An upright electric slide stands on a separate foot and is held to it by two side plates. While their screws are still loose the slide can lean forward or back. We want a simple stop that the fitter pushes the slide against, so that it stands plumb when the screws are tightened.

The foot is 64 mm high and stands on a deck. The slide continues upward with the same 32 × 40 mm section, its front face in line with the foot's. The foot's front has two M4 threads, 12 and 37 mm above the deck, 6 mm left of its middle. The slide's front is free up to 215 mm above the deck. The force is a push by hand. One per machine, 40 machines a year.

Since both front faces lie in one plane, a flat strip screwed to the foot and standing up past the joint is all that is needed. The slide is pressed forward against it and takes its direction from the foot.

The strip is 112 mm long. It starts 1 mm above the deck, so that it bears on the foot and not on the plate below, and it reaches 49 mm up the slide. That is a long enough face to set an angle by.

It is 12 mm wide, which leaves about 2 mm beside a 7.6 mm M4 button head, and 8 mm thick. A 3 mm strip is too thin: a push of 20 N at its top, 76 mm above the upper screw, bends it by 20 × 76³ / (3 × 69 000 × 27) = 1.6 mm, and the slide leans with it. At 8 mm the same push bends it only 0.08 mm. Its M4 × 16 screws reach 8 mm into the foot. I cut it by laser from 6061 aluminium with 3 mm corners, drill its two 4.5 mm holes, then tumble and anodise it. There is nothing to bend, and only the two holes to machine.

The model, in CadQuery:

```python
"""Lifter stop. The slide is pushed against it, and so stands plumb while the side plates' screws are tightened.

It is drawn lying flat: y is the height above the deck, x = 0 the line of the screws and z = 0 the foot's front face.
"""

import cadquery as cq

CLEAR = {3: 3.4, 4: 4.5, 5: 5.5, 6: 6.6, 8: 9.0, 10: 11.0}  # ISO 273 medium
LIFTER_STOP = (12, 112, 8)  # so thick that a push by hand at its top hardly bends it

LIFTER_STOP_SCREWS = [(0, z) for z in (12, 37)]

width, height, t = LIFTER_STOP
result = (
    cq.Workplane("XY")
    .center(0, height / 2 + 1)
    .box(width, height, t, centered=(True, True, False))
    .edges("|Z")
    .fillet(width / 4)
    .cut(cq.Workplane("XY").pushPoints(LIFTER_STOP_SCREWS).circle(CLEAR[4] / 2).extrude(t))
)
```
